A breaker must not close while its disconnector is moving. A bar rises then, and this part must let it stop the closing latch. Datum: the latch shaft's axis; x right, z up, seen from the front.

- The latch shaft is 14 mm in diameter, with a driving flat 5.6 mm from its axis that faces −101° at rest. It turns 15° anticlockwise to release the breaker.
- The bar is 18 mm wide, its left side at x = 14. Its top is at z = −130 when down, and 5 mm higher when up.
- With the bar up, the shaft must be stopped within 1°. With it down, the shaft turns freely, and the bar must then be kept from rising.
- A 34 mm shaft passes through the same layer at (4, −64).
- The layer is 5 mm deep.
- A hard push on the button gives 4 N m.
- Indoors; 800 a year.

The bar is about 130 mm below the latch shaft, with another shaft between them. The lever is therefore bent like an elbow: it goes out to (31, −62) and back, and passes that shaft with 1 mm of room. Releasing swings it away from there.

It ends in a foot whose toe stands 1.5 mm left of the bar. With the bar up, the toe meets its side after 0.7°. The foot's underside is an arc of 129 mm radius about the latch shaft, so it clears a lowered bar by 1.5 mm. The foot is 36 mm long. After 15° it still covers the bar's full width, and the bar can't rise behind it.

At 4 N m the 12 × 4 mm arm bends with about 4,000 / 96 = 42 MPa, so S235 is enough. It is laser cut, and its bore with one flat is broached for a press fit. Zinc plating finishes it.

The model, in FreeCAD:

```python
"""Blocking lever. Hangs from the closing half shaft; its foot swings over the blocking bar only while that is down"""

import math
import FreeCAD as App
import Part
from FreeCAD import Vector


def polar(radius, angle, about=(0, 0)):
    return (about[0] + radius * math.cos(math.radians(angle)), about[1] + radius * math.sin(math.radians(angle)))


def offset_to(spot, origin):
    return (spot[0] - origin[0], spot[1] - origin[1])


def heading(start, end):
    return math.degrees(math.atan2(end[1] - start[1], end[0] - start[0]))


ORIGIN = (0, 0)
TIGHT = 0.06
CAMSHAFT = (66, 1068)
CLOSE = (62, 1132)
HALF_SHAFT = 14
LATCH_SWING = 15
CLOSE_SHAFT_AT = heading(CLOSE, CAMSHAFT) - LATCH_SWING
BLADES = (85, 822)
BLOCKING_T = 4
BLOCKING_W = 18
BLOCKING_TOP = 1002
BLOCKING_ELBOW, BLOCKING_FOOT, BLOCKING_GAP = (93, 1070), 36, 1.5


def line(*spots):
    """Straight edges through spots (x, z)."""
    points = [Vector(x, 0, z) for x, z in spots]
    return [Part.LineSegment(a, b).toShape() for a, b in zip(points, points[1:])]


def arc(*spots):
    """An arc through three spots (x, z)."""
    return [Part.Arc(*[Vector(x, 0, z) for x, z in spots]).toShape()]


def pad(edges):
    """Extrudes a closed outline over the thickness of the lever."""
    return Part.Face(Part.Wire(edges)).extrude(Vector(0, BLOCKING_T, 0))


def dee(diameter, angle=0):
    """A bore with one driving flat, which lies at 0.4 diameters from the axis."""
    half = math.degrees(math.acos(0.8))
    a, b = polar(diameter / 2, angle + half), polar(diameter / 2, angle - half)
    return pad(arc(a, polar(diameter / 2, angle + 180), b) + line(b, a))


corner = offset_to((BLADES[0] - BLOCKING_W / 2, BLOCKING_TOP), CLOSE)
toe, elbow = corner[0] - BLOCKING_GAP, offset_to(BLOCKING_ELBOW, CLOSE)

hub = Part.makeCylinder(12, BLOCKING_T, Vector(0, 0, 0), Vector(0, 1, 0))

# Arm, 12 wide: round outside the elbow, sharp inside; its ends lie within the hub and the foot
ankle = (toe - 7, corner[1] + 9)
upper, lower = heading(ORIGIN, elbow), heading(elbow, ankle)
middle = (upper + lower) / 2
inside = polar(6 / math.cos(math.radians((upper - lower) / 2)), middle - 90, elbow)
a, b = polar(6, upper + 90, elbow), polar(6, lower + 90, elbow)
start = polar(6, upper + 90, ORIGIN)
arm = pad(
    line(start, a)
    + arc(a, polar(6, middle + 90, elbow), b)
    + line(b, polar(6, lower + 90, ankle), polar(6, lower - 90, ankle), inside, polar(6, upper - 90, ORIGIN), start)
)

# Foot, its sole round about the shaft
reach = math.hypot(*corner) - BLOCKING_GAP
heel, top = toe - BLOCKING_FOOT, corner[1] + 12
a, b = (heel, -math.sqrt(reach**2 - heel**2)), (toe, -math.sqrt(reach**2 - toe**2))
foot = pad(arc(a, (0, -reach), b) + line(b, (toe, top), (heel, top), a))

piece = hub.multiFuse([arm, foot]).removeSplitter()
result = piece.cut(dee(HALF_SHAFT - TIGHT, CLOSE_SHAFT_AT)).removeSplitter()
Part.show(result)
```
